- Keeps a water-quality electrode wet inside an upright tube, whether or not water flows.
- Datum: top end of a rigid PVC feed pipe, 8 mm outside and 6 mm inside, on the tube's axis. Heights run upward.
- The surrounding tube is 27.2 mm inside. It does not touch the pipe, so the cup must centre both.
- The electrode hangs from above, 14 mm across, with its tip at height 10 mm. It must lift straight out.
- At least 30 mm of its length must stay immersed. A stopped pump holds the water in the pipe.
- Flow is 0.3 l/min of lake water. The surplus must fall away down the tube, past the cup.
- 10 a year, for permanent assembly.

Filling from below and spilling over a rim fixes the water level without a valve. The rim stands 51 mm above the pipe's end, so 41 mm of the electrode stays immersed.

The cup is turned from PVC bar, which cements to the PVC pipe in a socket 10 mm deep. Its 19 mm bore leaves 2.5 mm round the electrode, and its floor lies 6 mm below the tip. Outside, 22 mm leaves 2.6 mm to the tube for the overflow.

A disc at the base, 26.6 mm across, centres cup and pipe with 0.3 mm of play each side. Four 4 mm holes let the surplus through it. Together they have 50 mm², so 0.3 l/min passes at only 0.1 m/s. Above the disc the body narrows to 14 mm, which gives the water a free way to the holes.

The model, in CadQuery:

```python
"""Sensor cup. z = 0 is the disc's underside, 10 mm below the brief's datum, the pipe's top end."""

import cadquery as cq

CUP_D = 22
CUP_BORE = 19
CUP_H = 50
CUP_FLOOR_T = 3
CUP_FEED = 5
CUP_DISC, CUP_NECK, CUP_SOCKET, CUP_DRAIN_R = (26.6, 3), (14, 11), 10, 9.5
RISER = (8, 1)
OVERFLOW_D = 4


def turned(*points):
    """A solid of revolution about z through (radius, z) points."""
    return cq.Workplane("XZ").polyline(points).close().revolve(360, (0, 0), (0, 1))


r, bore, feed, socket = CUP_D / 2, CUP_BORE / 2, CUP_FEED / 2, RISER[0] / 2 + 0.025
(disc, thick), (neck, floor) = CUP_DISC, CUP_NECK

cup = turned(
    (socket, 0),
    (disc / 2, 0),
    (disc / 2, thick - 0.5),
    (disc / 2 - 0.5, thick),
    (neck / 2, thick),
    (neck / 2, floor),
    (r, floor),
    (r, floor + CUP_H),
    (bore + 0.8, floor + CUP_H),
    (bore, floor + CUP_H - 0.8),
    (bore, floor + CUP_FLOOR_T),
    (feed, floor + CUP_FLOOR_T),
    (feed, CUP_SOCKET),
    (socket, CUP_SOCKET),
)
drains = cq.Workplane("XY").polarArray(CUP_DRAIN_R, 0, 360, 4).circle(OVERFLOW_D / 2).extrude(thick)

result = cup.cut(drains)
```
